- Lets a steel axle carry a ground-contact pad whose two cheeks are printed nylon.
- Axle: 5 mm shoulder screw, 25 mm long, through both cheeks. Its head and nut lie at the pad's outer faces.
- Each cheek is 5.35 mm thick. The pad is a 35 mm round, and its pocket can be printed to suit.
- Load: 1,620 N at heel strike, shared by two cheeks, once every stride.
- Both sleeves of a pad must line up on the axle.
- Sweat, dust and floor dirt reach it.
- Production: 12 a year.

Each cheek takes 810 N. Straight on the nylon, the axle would press with 810 / (5 x 5.35) = 30 MPa at every step, and the hole would slowly grow oval. A metal sleeve spreads the load.

At 15 mm diameter and 4.3 mm length it brings the nylon down to 810 / 64.5 = 12.6 MPa, and leaves a 1 mm floor of nylon behind it. On the axle's side the aluminium sees under 50 MPa.

It is turned from 7075-T6, and the bore is reamed to 5 mm with a small lead-in at each end. The outside is anodised against sweat; the bore is masked so that it keeps its size.

A chamfer on the inner end helps it into the pocket. The two sleeves are bonded in with the axle through them, so the adhesive takes up the print's errors and the bores line up.

The part in build123d (millimetres):

```python
"""Pad sleeve. The two of a pad are bonded in with the axle through them."""

from build123d import *

PAD_AXLE = 5
PAD_SLEEVE = (15, 4.3)  # spreads the axle's load in each nylon cheek
LEAD_IN = 0.4


def lathe(profile):
    """A solid of revolution about Z from (radius, z) corners."""
    with BuildPart() as part:
        with BuildSketch(Plane.XZ):
            Polygon(*profile, align=None)
        revolve(axis=Axis.Z)
    return part.part


def bore(d, length, lead=LEAD_IN):
    """A through bore about Z, centred, with a lead-in at each end."""
    r, z = d / 2, length / 2
    return lathe([(0, -z), (r + lead, -z), (r, lead - z), (r, z - lead), (r + lead, z), (0, z)])


with BuildPart() as sleeve:
    Cylinder(PAD_SLEEVE[0] / 2, PAD_SLEEVE[1])
    chamfer(sleeve.edges().group_by(Axis.Z)[-1], 0.3)
    add(bore(PAD_AXLE, PAD_SLEEVE[1], 0.3), mode=Mode.SUBTRACT)

result = sleeve.part
```
